A motor's terminal box is flat underneath, but the motor frame is a steel tube 114 mm across. Design the support between them. Its top must lie 64.5 mm from the motor axis.

From the centre of that top, x runs along the motor towards its output and y across. M4 threads are needed at:
- (±21, ±21) for the box
- (22, -4) for the earth stud
- (-9, ±24.5) for the terminal board.

All screws come from above, and nobody can reach a nut underneath. The box screws end 8.4 mm below the top, the earth stud 5.7 mm and the board screws 5.5 mm. A rubber bush for the leads, 17 mm across, rises from the frame at (-14, 0). A rectifier bracket, 1.5 mm thick, lies flat on the top. The box's gasket lies on that, 54 x 59 mm, and must be backed over nearly its whole area.

The fan cowl's edge is at x = -31. It passes 5.7 mm above the frame, which ends at x = -32. The support carries box and rectifier and earths the box to the frame. Coolant splashes it. Plan for 12,000 a year.

I bend a small table from 2 mm DC01 sheet: a 52 x 58 mm top and two legs, one at each end. Steel can be welded to the steel frame, which holds the seat and makes the earth path. At 12,000 a year a progressive die can pierce, draw the collars, blank and bend it.

Two millimetres of sheet holds fewer than three turns of M4. The seven threads therefore sit in drawn collars that reach 1.7 mm below the sheet, which gives 3.7 / 0.7 = 5.3 turns. Under the middle of the top there is 5.5 mm of space to the frame, so the collars clear it.

The legs are 24 mm wide and their feet are cut to the frame's 57 mm radius, so they meet it along their full width for a fillet weld. Their outer faces are at x = ±30.5, just short of the cowl. Behind the rear leg only 1.5 mm of frame is left, so the fillet there must be no wider than that. It lies under the cowl's edge. An 18 mm hole lets the bush pass without touching.

Bare DC01 would rust in the coolant, so the seat is painted together with the frame after welding. The seven threads are masked: paint would jam the screws, and the box is earthed through five of them, those of the box screws and the earth stud.

CAD program (build123d, mm):

```python
"""Box seat."""

from build123d import *

FRAME_L = 107
FRAME_D = 114
FRAME_BORE = 110
SEAT_TOP, SEAT_W, SEAT_T, SEAT_R, LEG_W, BEND_R = 64.5, 54, 2, 3, 24, 1.5
BOX_SCREWS, EARTH = [(x, y) for x in (-21, 21) for y in (-21, 21)], (22, -4)
LEAD_X = -14
BUSH_D = 17
SEAT_COLLAR = 1.7
BLOCK_X = -9
EAR_Y = 24.5
BLOCK_SCREWS = [(BLOCK_X, -EAR_Y), (BLOCK_X, EAR_Y)]
SEAT_HOLES = [*BOX_SCREWS, EARTH, *BLOCK_SCREWS]
RECT_W = 58


def turned(*outline):
    """A solid of revolution about z from corners (r, z), or (r, z, radius) where they are rounded."""
    with BuildPart() as solid:
        with BuildSketch(Plane.XZ):
            add(rounded(outline))
        revolve(axis=Axis.Z)
    return solid.part


def rounded(outline):
    with BuildSketch() as face:
        with BuildLine():
            Polyline(*[p[:2] for p in outline], close=True)
        make_face()
        for x, y, radius in (p for p in outline if len(p) == 3):
            fillet(face.vertices().sort_by_distance((x, y))[0], radius)
    return face.sketch


def ring(od, bore, length, z=0):
    return turned((bore / 2, z), (od / 2, z), (od / 2, z + length), (bore / 2, z + length))


inner, drop = SEAT_W / 2 + BEND_R, SEAT_TOP - FRAME_BORE / 2
outer = inner + SEAT_T
with BuildPart() as seat:
    with BuildSketch():
        RectangleRounded(SEAT_W - 2, RECT_W, SEAT_R)
    extrude(amount=-SEAT_T)
    with BuildSketch(Plane.XZ):  # two legs that fit the frame
        add(rounded([(-outer, -drop), (-inner, -drop), (-inner, -SEAT_T, BEND_R), (inner, -SEAT_T, BEND_R), (inner, -drop),
                     (outer, -drop), (outer, 0, BEND_R + SEAT_T), (-outer, 0, BEND_R + SEAT_T)]))
    extrude(amount=LEG_W / 2, both=True)
    with Locations((0, 0, -SEAT_TOP)):
        Cylinder(FRAME_D / 2, FRAME_L, rotation=(0, 90, 0), mode=Mode.SUBTRACT)
    with Locations(SEAT_HOLES):
        add(ring(4 + SEAT_T, 0, -SEAT_T - SEAT_COLLAR))
        Hole(4 / 2)  # M4 in drawn collars
    with Locations((LEAD_X, 0)):
        Hole(BUSH_D / 2 + 0.5)

result = seat.part
```
